- Ties a quadcopter's camera cage to the front tongue of its battery plate.
- Datum: the block's cross axis, at mid-width.
- Two side plates, 3 mm thick with inner faces 25 mm apart, are each held by an M3 × 8 button screw on the axis.
- The tongue is 16.4 mm wide and 2.5 mm thick, with its underside 2.25 mm above the axis. Two M3 × 8 countersunk screws come down through it, 4 mm either side of the middle.
- Another plate's edge lies 3.7 mm behind the axis, with its top face 2.25 mm below the axis.
- Loads: 13 N from an action camera in flight; a share of a 240 N landing blow from below.
- The cage is taken off often, so the end threads see repeated use.
- Outdoors, in wet grass. Yearly need: 1,000.

Four screws meet in a bar 25 mm long, and the two in its ends are undone at every service. That calls for metal threads, so I use 6061 aluminium: 6.5 mm round bar, tapped at each end, then milled from above, drilled 2.5 mm and tapped M3 right through for the tongue's two screws, and anodised. The program draws these two threads as plain 3 mm holes.

The milled seat is 2.25 mm above the axis and 16.9 mm long. The tongue drops in with 0.25 mm a side between the round ends, which stand 1 mm above the seat. They would let it turn about 5° before they touched; its two screws, 8 mm apart, keep it from turning. Below the seat 5.5 mm of metal is left, exactly what an M3 × 8 screw reaches through a 2.5 mm plate.

The end holes have to stop before they meet the tongue's screws. They are flat-bottomed and 6.6 mm deep, which leaves a 0.4 mm web. The thread is 5.8 mm deep, and the side screws use 5 mm of it.

The radius of 3.25 mm stays about 1 mm clear of the plate behind.

CAD program (CadQuery, mm):

```python
"""Nose block. Its flat is screwed under the battery plate's tongue; a screw draws each side plate onto its end."""

import cadquery as cq

arm_t = 4.5
m3 = 3
m3_core = 2.5
nose_screw = (4, -46.2)
bay = 25  # between the side plates
sheet_play = 0.25  # on each side of the tongue
tongue_w = 16.4
standoff_thread = 7
block_d, block_thread = 6.5, 5.8  # diameter of the bar, and depth of the thread in each end
nose_bore = 6.6  # depth of the nose block's flat-bottomed core holes
edge_break = 0.3


def cross_bar(d, thread=standoff_thread, bore=bay / 2):
    """Spans the bay, with an M3 thread in each end."""
    bar = (
        cq.Workplane("YZ", origin=(-bay / 2, 0, 0))
        .circle(d / 2)
        .extrude(bay)
        .edges("%CIRCLE")
        .chamfer(edge_break)
    )
    for end in ("<X", ">X"):
        for hole, depth in ((m3_core, bore), (m3, thread)):
            bar = bar.faces(end).workplane().hole(hole, depth)
    return bar


nose_flat = tongue_w + 2 * sheet_play

flat = cq.Workplane("XY", origin=(0, 0, arm_t / 2)).box(
    nose_flat, block_d, block_d, centered=(True, True, False)
)
# M3 threads, drawn at their full diameter
screws = (
    cq.Workplane("XY")
    .pushPoints([(-nose_screw[0], 0), (nose_screw[0], 0)])
    .circle(m3 / 2)
    .extrude(block_d, both=True)
)

result = cross_bar(block_d, block_thread, nose_bore).cut(flat).cut(screws)
```
